A motor cable's screen has to end somewhere a fitter can reach and connect to. At the plug end, its drain wire comes out and needs a small metal terminal, tied to the outside of a soft sleeve.

- Drain wire: 0.6 mm, soldered on.
- Sleeve: 11 mm wide where the terminal lies; flattened on one side, and round over the cable on the other, with a radius of 4.3 mm. The terminal lies on the round side.
- Fixing: a cable tie, 2.5 mm wide and 1 mm thick, must pass through the terminal so that it cannot slide out.
- No sharp edges against the soft PVC.
- Dry indoor air; negligible load.
- Quantity: 20,000 a year.

Soldering and a clean contact point to brass, tinned. The shape is flat, so it is pierced and blanked from 0.4 mm C260 strip and tumbled to take the burrs off.

It is a loop 6 mm long, 4 mm wide at the root and 7 mm at the free end, measured to the corners before they are rounded; the finished lug is 6.3 mm across. The eye is 2.8 mm wide, just enough for the 2.5 mm tie, which passes over the 1.2 mm bar at the root and holds the lug by it. The eye is 3.3 mm long; the 1 mm strap comes up from the round of the sleeve at a slant of about 40 degrees, so it takes about 2.2 mm, and the last 1.1 mm stays open. The outer corners are rounded to 1.2 mm at the free end and 0.6 mm at the root, to spare the sleeve.

The part in build123d (millimetres):

```python
"""Screen lug. A flat loop for the screen's drain wire; the sleeve's tie runs through its eye."""

import math
from build123d import *

LUG_T, LUG_L, LUG_W, LUG_ROOT_W, LUG_BAR, LUG_EYE_L, LUG_EYE_W = 0.4, 6, 7, 4, 1.2, 3.3, 2.8


def rounded_outline(points, z=0):
    """A face through (x, y, corner radius)."""
    with BuildSketch(Plane.XY.offset(z), mode=Mode.PRIVATE) as outline:
        Polygon(*[p[:2] for p in points], align=None)
        for radius in {p[2] for p in points} - {0}:
            fillet([v for v in outline.vertices() if any(r == radius and math.dist((v.X, v.Y), (x, y)) < 1e-4 for x, y, r in points)], radius)
    return outline.sketch


LUG_OUTLINE = [(0, -LUG_ROOT_W / 2, 0.6), (LUG_L, -LUG_W / 2, 1.2), (LUG_L, LUG_W / 2, 1.2), (0, LUG_ROOT_W / 2, 0.6)]
LUG_EYE = [(LUG_BAR, -LUG_EYE_W / 2, 0.2), (LUG_BAR + LUG_EYE_L, -LUG_EYE_W / 2, 0.8), (LUG_BAR + LUG_EYE_L, LUG_EYE_W / 2, 0.8), (LUG_BAR, LUG_EYE_W / 2, 0.2)]

with BuildPart() as lug:
    extrude(rounded_outline(LUG_OUTLINE), amount=LUG_T)
    extrude(rounded_outline(LUG_EYE), amount=LUG_T, mode=Mode.SUBTRACT)

result = lug.part
```
